A welding gun's ram must not turn while its ball nut drives it. Design the rod that prevents this, 36 mm beside the ram's axis, and that also carries the collar for both end stops. Its front face sits in a 16 mm seat in the ram's head, held by an M8 screw. From that face, with the gun closed, a fixed 16 mm bush lies at 155 to 175 mm and a rubber pad at 334 mm, in a 21.5 mm bore. The collar, 6 mm long and held by another M8 screw, must meet the bush after 20 mm of forward travel and the pad after 133 mm rearward. The nut's torque is 9.7 N m. The front part is open to spatter, and 200 are needed each year.

The stops settle the length: the collar must start 20 mm behind the bush, so the rod is 175 + 20 = 195 mm long. The collar's rear face is then at 201 mm and meets the pad after 133 mm.

At 36 mm from the ram's axis, 9.7 N m becomes 270 N. With the ram fully forward, up to 175 mm stands free, which gives at most 47 N m at the head and 127 MPa in a 15.92 mm rod, hollowed there by its M8 thread. It would bend 0.7 mm if the bush gave its end no hold. A 12 mm rod would bend about three times as far and let the electrode twist.

Hardened shaft steel with hard chrome suits the sliding and the spatter. The diameter is 0.08 mm under the bush. Each end has an M8 thread on the axis, 18 mm deep in front and 16 mm behind, and a 0.8 mm chamfer that enters the bush easily.

The part in CadQuery (millimetres):

```python
"""Guide rod."""

import math
import cadquery as cq

M8 = (8, 1.25, 6.8)  # major diameter, pitch, tap drill
DRILL_POINT = 140


def tapped(thread, length):
    """A tapped blind hole as a solid, with its mouth at the origin and its way up."""
    mouth, pitch, core = thread
    depth = length + 3 * pitch
    point = core / 2 / math.tan(math.radians(DRILL_POINT / 2))
    return (
        cq.Workplane("XZ")
        .polyline([
            (0, 0),
            (mouth / 2, 0),
            (mouth / 2, length),
            (core / 2, length),
            (core / 2, depth),
            (0, depth + point),
        ])
        .close()
        .revolve(360, (0, 0), (0, 1))
    )


WEAR_TRAVEL = 20
HOUSING_X0 = 391
GUIDE_D = 16
GUIDE_BUSH_L = 20
ROD_X0 = 236
ROD_PLAY = 0.08
GUIDE_L = HOUSING_X0 + GUIDE_BUSH_L + WEAR_TRAVEL - ROD_X0  # its collar meets the bush ahead and the damper behind, neither of which turns

rod_head = tapped(M8, 18)
stop_collar = tapped(M8, 16).mirror("XY").translate((0, 0, GUIDE_L))

result = (
    cq.Workplane("XY")
    .circle((GUIDE_D - ROD_PLAY) / 2)
    .extrude(GUIDE_L)
    .faces("<Z or >Z")
    .edges()
    .chamfer(0.8)
    .cut(rod_head)
    .cut(stop_collar)
)
```
